The head of a pneumatic gripper guides two sliding jaws and houses their levers. Datum: centre of its rear joint face; x across, y up, z forward.
- Joint outline: 50 × 30 mm.
- Jaws: ground to run in a space 14 mm high and 14 mm deep, starting at z = 13.5 and open at both sides. A cover's tongue, 13.9 mm wide and 1 mm high, closes it in front.
- Each jaw presses up to 284 N on the upper and lower guide faces.
- Levers: 5 mm thick, 8 mm hubs, on 4 × 24 mm pins along y at x = ±15, z = 7.5; 278 N a pin. They enter from the front 2 mm outboard, then slide into the rod's groove, where their tips swing to 4.5 mm behind the pins.
- Pins are kept in by 2.8 mm long plugs for 4.5 mm seats.
- Rod: 7.95 mm, on the axis. Its seal lies in an 11.3 mm recess behind the joint face, which must shut it.
- M3 screws pass at (±19.5, ±11). Dowels, 3 mm, enter 3 mm at (12, 11.5) and (−12, −11.5).
- Glass dust, greased once. 400 a year.

The length follows from the stack: 13.5 mm to the guide, 14 mm of jaw and 1 mm of tongue make 28.5 mm.

Milling from 6061-T6 bar lets the whole channel be cut in one holding, so its faces stay parallel. Hard anodising gives the steel jaws a hard surface to run on without liners. The cheeks are 8 mm thick, which leaves over 2 mm between the channel and the screw holes.

One slot, 5.2 mm wide, serves both levers. It is 46.2 mm long, so each lever can go down 2 mm outboard and then slide in. Its floor lies 4.1 mm behind the pivots and holds each 4 mm hub radius level with its hole while the pin goes in. Round the rod it drops another 0.7 mm to clear the swinging tips.

The pin holes are 4.02 mm, a slip fit. They run right through and end in reamed 4.5 mm seats, so plugs keep the pins in from both faces.

The model, in build123d:

```python
"""Head. The jaws run on its hard-anodised cheeks; its joint face shuts the rod seal's recess."""

import math
from build123d import *

BODY_W = 50
BODY_T = 30
BODY_EDGE = 0.5
LEAD_IN = 0.3
BLOCK_L = 38
CAP_T = 1.5
HEAD_L = 28.5
HEAD_AT = BLOCK_L + CAP_T
SCREWS = [(i * 19.5, j * 11) for i, j in ((1, 1), (-1, 1), (-1, -1), (1, -1))]
SCREW_CLEAR = 3.3
DOWELS = [(s * 12, s * 11.5) for s in (1, -1)]
DOWEL_D = 3
DOWEL_L = 10
DOWEL_IN_BLOCK = 5.5
DOWEL_IN_HEAD = DOWEL_L - DOWEL_IN_BLOCK - CAP_T + 0.5
SLIP = 0.03  # reamer oversize where a piece comes off a dowel or turns on it
REAM_SHORT = 0.6  # a blind hole is drilled this much deeper than it is reamed
PIVOT_X, PIVOT_AT = 15, 47
PIN_D, PIN_L = 4, 24
PIN_PLAY, PIN_FLOAT = 0.02, 0.2  # a slip fit in the head, between two plugs
LEVER_T = 5
LEVER_HUB_R = 4
JAW_H = 14
JAW_AT = 53
RIM_W, RIM_DEPTH, RIM_R = 1.5, 0.5, 3  # the sunk border round each end of the channel
LEVER_ROOM, LEVER_ROOM_L = LEVER_T + 0.2, 46.2  # one slot for both levers
HUB_SEAT_AT = PIVOT_AT - LEVER_HUB_R - 0.1  # its floor holds each hub to its pin's hole at assembly
TIP_ROOM_L, TIP_ROOM_AT = 18, 42.2  # deeper round the rod
ROD_WAY_D = 8.2
PLUG_D = 4.5
PLUG_L = (BODY_T - PIN_L) / 2 - PIN_FLOAT
PLUG_DRILL = 4.2  # ahead of the seat's reamer
UP = (Align.CENTER, Align.CENTER, Align.MIN)


def rounded(corners):
    """A face through corners (x, y) or (x, y, radius)."""
    with BuildSketch(mode=Mode.PRIVATE) as sketch:
        Polygon(*[c[:2] for c in corners], align=None)
        for x, y, radius in (c for c in corners if len(c) > 2):
            fillet(sketch.vertices().sort_by_distance((x, y, 0))[0], radius)
    face = sketch.sketch.face()
    return face if face.normal_at().Z > 0 else -face


def turned(profile):
    """A half section (radius, z) to revolve about z."""
    return Plane.XZ * rounded(profile)


def drilling(d, depth, thread=None, mouth=None, pointed=True):
    """A blind hole down from z = 0; thread: (diameter, depth); mouth: the countersink's diameter."""
    top = (thread[0] if thread else d) / 2
    rim = mouth / 2 if mouth else top + LEAD_IN
    step = [(top, -thread[1]), (d / 2, -thread[1])] if thread else []
    with BuildPart(mode=Mode.PRIVATE) as hole:
        revolve(turned([(0, 0), (rim, 0), (top, top - rim), *step, (d / 2, -depth), (0, -depth - (0.3 * d if pointed else 0))]), Axis.Z)
    return hole.part


def reaming(d, depth):
    return drilling(round(d - 0.2, 1), depth + REAM_SHORT, (d, depth))


def body_outline():
    with BuildSketch(mode=Mode.PRIVATE) as sketch:
        Rectangle(BODY_W, BODY_T)
        chamfer(sketch.vertices(), BODY_EDGE)
    return sketch.sketch.face()


def rim_ends():
    """The centres of the border's two round ends."""
    y = JAW_H / 2 + RIM_W - math.sqrt(RIM_R**2 - (RIM_R - RIM_DEPTH) ** 2)
    return [(BODY_W / 2 - RIM_DEPTH + RIM_R, s * y) for s in (1, -1)]


with BuildPart() as head:
    extrude(body_outline(), HEAD_L)
    with Locations((0, 0, JAW_AT - HEAD_AT)):
        Box(BODY_W, JAW_H, HEAD_L, align=UP, mode=Mode.SUBTRACT)
    with BuildSketch(Plane.XY.offset(JAW_AT - HEAD_AT - RIM_W)):
        x, y = rim_ends()[0]
        with PolarLocations(x, 2):
            SlotCenterToCenter(2 * y, 2 * RIM_R, rotation=90)
    extrude(amount=HEAD_L, mode=Mode.SUBTRACT)
    lead = [(JAW_H / 2 + LEAD_IN, HEAD_L), (JAW_H / 2, HEAD_L - LEAD_IN)]
    extrude(Plane.YZ * rounded(lead + [(-y, z) for y, z in reversed(lead)]), BODY_W, both=True, mode=Mode.SUBTRACT)
    for length, floor in ((LEVER_ROOM_L, HUB_SEAT_AT), (TIP_ROOM_L, TIP_ROOM_AT)):
        with BuildSketch(Plane.XY.offset(floor - HEAD_AT)):
            SlotOverall(length, LEVER_ROOM)
        extrude(amount=HEAD_L, mode=Mode.SUBTRACT)
    with Locations(Rot(X=180)):
        CounterSinkHole(ROD_WAY_D / 2, ROD_WAY_D / 2 + LEAD_IN, counter_sink_angle=90)
    with Locations(*SCREWS):
        Hole(SCREW_CLEAR / 2)
    with Locations(*[Location((x, y, 0), (180, 0, 0)) for x, y in DOWELS]):
        add(reaming(DOWEL_D + SLIP, DOWEL_IN_HEAD), mode=Mode.SUBTRACT)
    with Locations(*[Location((i * PIVOT_X, j * BODY_T / 2, PIVOT_AT - HEAD_AT), (-90 * j, 0, 0)) for i in (1, -1) for j in (1, -1)]):
        Hole((PIN_D + PIN_PLAY) / 2, BODY_T / 2)
        add(drilling(PLUG_DRILL, PLUG_L + REAM_SHORT, (PLUG_D, PLUG_L), PLUG_D + 0.2), mode=Mode.SUBTRACT)  # the plug's seat, H7; its cone leads the pin in

result = head.part
```
